In a warm shaking cabinet this part forms the chamber's front sill, floor and back wall, and must lead a 1 litre spill to a drain. Heights are from the cabinet's underside, depths from its front, widths from its middle. The chamber is 930 mm wide, with its front frame at 2.7 mm, back at 625 mm and ceiling at 505 mm. The door opening starts at 125 mm height. Supports below reach 30 mm. A welded rim round the drive, 686 x 484 mm outside and centred at 289 mm depth, rises through the floor to 57 mm. The drain tube, 8 mm bore, joins at 400 mm left, 22 mm before the back. The back passes heater ends M12 (±310, 300), probe M8 (0, 464), cut-out M4 (310, 350), fan lead grommet 10 (0, 410), earth stud M4 (400, 220), air tube 14 (-360, 350), and baffle studs M4 (±449, 170 and 450). It runs at up to 60 °C and is wiped with ethanol. Yearly need: 600.

Spills should cross no seam on their way to the drain, so sill, floor and back wall are one sheet of 1 mm 304 with two bends across its width. It is laser-cut flat with all its holes, bent, polished and passivated.

The floor falls 1 degree toward the back. Its underside is at 40 mm there and about 51 mm at the front, clear of the supports. The top of the drive's rim lies about 16 mm above the floor at the back wall and 5 mm at the sill. Over the 0.246 m² outside the rim that holds about 2.7 litres, well over one flask.

The opening for the rim is 0.3 mm larger all round, measured along the slope. That leaves about 0.2 mm at the rim's front and can still be welded. With 0.1 mm the slope would leave only about 0.01 mm there, which is too tight: a bent rim of this size can vary by a few tenths. The drain hole is 8 mm, the bore of its tube, so no step holds liquid back. The front sill ends level with the door opening at 125 mm. The back wall stops 0.6 mm short of the ceiling.

CAD program (OpenSCAD, mm):

```openscad
// Basin. Front lip, floor and back wall of the chamber.

$fn = 96;
eps = 0.1;

SKIN = 1.2;  // sheet thicknesses
PAN = 1.5;
LINER = 1;
FACE = SKIN + PAN;
ROOM = 465;
CEILING = 505;
WALL = 625;
FLOOR = 40;  // the floor's underside at the back wall
FALL = 1;    // and its fall to there in degrees
WELL = [680, 478];
WELL_Y = 289;
COAMING_T = 3;
COAMING_GAP = 0.3;  // all round, along the slope, which leaves 0.2 at the front
WELL_R = 1.5 * COAMING_T;
MOUTH_Z = 125;
BAFFLE_STUDS = [for (s = [-1, 1], z = [170, 450]) [s * 449, z]];
FAN_Z = 464;
HEATER_X = 310;
HEATER_Z = 300;
CUTOUT_AT = [310, 350];
FAN_LEAD_AT = [0, 410];
AIR_AT = [-360, 350];  // the fans draw fresh air in here, and it leaves by the side ports
AIR_D = 14;
DRAIN_AT = [-400, -22];
DRAIN_D = 10;
LINER_EARTH_AT = [400, 220];

BEND_R = 1.5 * LINER;  // to the middle of the sheet

WALL_PORTS = [
    [12.5, [[-HEATER_X, HEATER_Z], [HEATER_X, HEATER_Z]]],
    [8.5, [[0, FAN_Z]]],
    [4.5, [CUTOUT_AT]],
    [10, [FAN_LEAD_AT]],
    [4, [LINER_EARTH_AT]],
    [AIR_D, [AIR_AT]],
    [4, BAFFLE_STUDS]
];

function underside(y) = FLOOR + (WALL - y) * tan(FALL);

// Side view of the chamber, out to radius r about the centres of the bends.
module chamber(r) {
    back = WALL + LINER;
    top = CEILING + 20;
    offset(r = r)
        offset(delta = -(BEND_R + LINER / 2))
            polygon([[FACE, underside(FACE)], [back, underside(back)], [back, top], [FACE, top]]);
}

module sheet() {
    translate([-ROOM, 0, 0])
        rotate([90, 0, 90])
            linear_extrude(2 * ROOM)
                difference() {
                    chamber(BEND_R + LINER / 2);
                    chamber(BEND_R - LINER / 2);
                    // top of the front lip
                    translate([0, MOUTH_Z]) square([WALL - 10, CEILING]);
                    // top of the back wall
                    translate([0, CEILING - 0.6]) square([WALL + 10, 50]);
                }
}

// A rectangle with corners of radius r, grown all round.
module outline(size, grow = 0, r = 0) {
    offset(r = r + grow)
        square([size[0] - 2 * r, size[1] - 2 * r], center = true);
}

module floor_openings() {
    translate([0, WALL, FLOOR])
        rotate([-FALL, 0, 0])
            translate([0, 0, -eps])
                linear_extrude(LINER + 2 * eps) {
                    translate([0, WELL_Y - WALL]) outline(WELL, COAMING_T + COAMING_GAP, WELL_R);
                    translate(DRAIN_AT) circle(DRAIN_D / 2 - 1);
                }
}

module wall_holes() {
    for (port = WALL_PORTS, at = port[1])
        translate([at[0], WALL - eps, at[1]])
            rotate([-90, 0, 0])
                cylinder(d = port[0], h = LINER + 2 * eps);
}

difference() {
    sheet();
    floor_openings();
    wall_holes();
}
```
